- Back and long sides of the sealed box that holds a feed wagon's motor drives and controls. The two ends and the lid's frame are separate 6 mm steel plates, joined to it tightly.
- Datum: the centre of the box's back.
- It stands on two rails on the hopper's wall, with M6 threads at the corners of a rectangle 230 mm wide and 510 mm high.
- Inside, a 6 mm aluminium plate, 264 × 544 mm, lies flat on the back and is held by the same four screws. The tallest device on it is 105 mm; cables pass over it.
- Room: 340 mm wide, 620 mm high, 140 mm deep, frame included.
- Contents 9 kg. Heat 150 W for up to six minutes, led out through the back.
- IP65, steady vibration.
- 150 a year.

Every seam is a possible leak, so back and sides are one piece: a U folded from 2 mm DC01 with two bends. Only the ends and the frame remain to be welded all round. A drawn box would have fewer seams still, but 150 a year don't pay for the tool.

The U is 280 mm wide outside, which leaves 6 mm on each side of the device plate, enough to clear the 2.5 mm bend radius. It is 548 mm long between the end plates, 2 mm more than the device plate at each end. The sides are 124 mm high. With the 6 mm frame the box is 130 mm deep, and 17 mm stays free over the tallest device for cables.

The back is flat, so the aluminium plate lies against it and passes its heat on. Its only openings are four 6.6 mm holes for the M6 screws, each closed by a sealing washer.

The model, in build123d:

```python
"""Control box. Back and sides; ends and flange are welded on all round, so that it is tight."""

import math
from build123d import *

CLEAR = {3: 3.4, 4: 4.5, 5: 5.5, 6: 6.6, 8: 9, 10: 11, 12: 13.5, 14: 15.5}  # clearance holes
BEND = 1.25  # inside bend radius, in sheet thicknesses
BOX_W = 280
BOX_H = 560
BOX_D = 130
BOX_T = 2
BOX_END_T = 6
MOUTH_H = BOX_H - 2 * BOX_END_T


def cos(a): return math.cos(math.radians(a))


def tan(a): return math.tan(math.radians(a))


class Via(tuple):
    """A point of an outline that an arc runs through."""


def outline(plane, points):
    """A closed outline on the plane; a third number rounds that corner."""
    ring = [*points, points[0]]
    with BuildSketch(plane) as sketch:
        with BuildLine():
            for a, b, c in zip(ring, ring[1:], [*ring[2:], None]):
                if isinstance(b, Via):
                    ThreePointArc(a[:2], tuple(b), c[:2])
                elif not isinstance(a, Via):
                    Line(a[:2], b[:2])
        make_face()
        for p in points:
            if len(p) > 2:
                fillet(sketch.vertices().sort_by_distance((*p[:2], 0))[0], p[2])
    return sketch.sketch


def folded(plane, points, t):
    """The section of a bent sheet. The points follow one face, the sheet lies to their left (t > 0) or right; a third number is a rolled radius."""
    p = [Vector(*q[:2]) for q in points]
    ways = [(b - a).normalized() for a, b in zip(p, p[1:])]
    normal = lambda way: Vector(-way.Y, way.X) * t
    run = [(p[0], normal(ways[0]), tuple)]
    for corner, given, a, b in zip(p[1:], points[1:], ways, ways[1:]):
        turn = math.copysign(a.get_angle(b), a.cross(b).Z)
        r = given[2] if len(given) > 2 else abs(t) * (BEND + (turn * t > 0))
        back, middle = r * tan(abs(turn) / 2), corner + (b - a).normalized() * (r / cos(turn / 2) - r)
        run += [(corner - a * back, normal(a), tuple), (middle, normal((a + b).normalized()), Via), (corner + b * back, normal(b), tuple)]
    run.append((p[-1], normal(ways[-1]), tuple))
    return outline(plane, [kind((q.X, q.Y)) for q, n, kind in run] + [kind(((q + n).X, (q + n).Y)) for q, n, kind in run[::-1]])


def bent(plane, points, t, length):
    extrude(folded(plane, points, t), amount=length, dir=plane.z_dir)


def holes(places, d, depth=20, inside=Location()):
    """Holes that reach depth to both sides of each place; inside is where the piece stands."""
    with Locations(*[inside.inverse() * p for p in places]):
        Hole(d / 2, depth)


def grid(w, h):
    return [Pos(i * w / 2, j * h / 2) for i in (-1, 1) for j in (-1, 1)]


BOX_HOLES = grid(BOX_W - 50, BOX_H - 50)

half, high = BOX_W / 2, BOX_D - BOX_END_T
with BuildPart() as control_box:
    bent(Plane.XZ.offset(-MOUTH_H / 2), [(-half, high), (-half, 0), (half, 0), (half, high)], BOX_T, MOUTH_H)
    holes(BOX_HOLES, CLEAR[6])

result = control_box.part
```
